What joins each side brush of the sweeper to its gearmotor? That's this part: four per machine, 800 a year.

The motor shaft points down, 20 mm across with a 6 mm key 20 mm long and a seat 22.5 mm long. Above the seat the shaft is 25 mm across, and this shoulder lies 5 mm below the motor's mounting plate. An M8 screw with a 24 mm washer closes the shaft's end. The brush comes up from below. It has a round recess 110.5 mm across and 6 mm deep, a 40 mm hole in its middle, and three 6.6 mm holes on an 84 mm circle for M6x16 screws through 8 mm of plastic. The motor's mounting plate is 28 mm above the face that the brush seats on. Torque peaks at 30 N m. It runs at 80 rpm just above the road, in water and salt, and the brush is changed often.

At 30 N m the key pushes with 3 kN. About 2.5 mm of its height bears over 20 mm, so the pressure is 60 MPa. Aluminium 6061-T6 carries that, turns quickly and doesn't rust in wet salt. But salt water eats aluminium where it touches steel, so the shaft's seat must be greased before the flange goes on, and the M6 screws need fresh medium thread locker at each change of brush, which also seals their threads.

The disc is 110 mm across, which centres the brush in its recess with 0.5 mm of play, so the three screws need not locate it. They pass on the torque, 240 N each at 42 mm. The disc is 8 mm thick, and an M6x16 through the brush fills that thread. A 40 mm boss brings the total height to 23 mm, half a millimetre more than the shaft's seat, so the washer clamps the flange against the shaft's shoulder. It leaves 5 mm under the mounting plate.

The lathe makes everything round. The keyway is broached right through, and the three M6 holes are drilled and tapped.

CAD program (FreeCAD, mm):

```python
"""Brush flange."""

from math import cos, radians, sin

import FreeCAD as App
import Part
from FreeCAD import Vector

SHAFT_D, KEY_W, KEY_TOP = 20, 6, 12.8  # motor shafts, with a DIN 6885 key
FLANGE_D = 110
FLANGE_PCD = 84
FLANGE_H = 23


def polar(r, angle):
    return r * cos(radians(angle)), r * sin(radians(angle))


def holes(centres, d, depth):
    return [Part.makeCylinder(d / 2, depth, Vector(x, y, 0)) for x, y in centres]


def lathe(profile):
    """Revolves a half section (diameter, height) about the Z axis."""
    points = [Vector(d / 2, 0, z) for d, z in profile]
    section = Part.Face(Part.makePolygon(points + points[:1]))
    return section.revolve(Vector(0, 0, 0), Vector(0, 0, 1), 360)


FLANGE_BOLTS = [polar(FLANGE_PCD / 2, 60 + 120 * k) for k in range(3)]


def keyway(depth):
    return Part.makeBox(KEY_TOP, KEY_W, depth, Vector(0, -KEY_W / 2, 0))


flange = lathe([(SHAFT_D + 1, 0), (FLANGE_D - 1, 0), (FLANGE_D, 0.5), (FLANGE_D, 8), (40, 8), (40, FLANGE_H - 1), (38, FLANGE_H), (SHAFT_D + 1, FLANGE_H), (SHAFT_D, FLANGE_H - 0.5), (SHAFT_D, 0.5)])
flange = flange.cut(keyway(FLANGE_H))
flange = flange.cut(holes(FLANGE_BOLTS, 6, 8))

result = flange
Part.show(result)
```
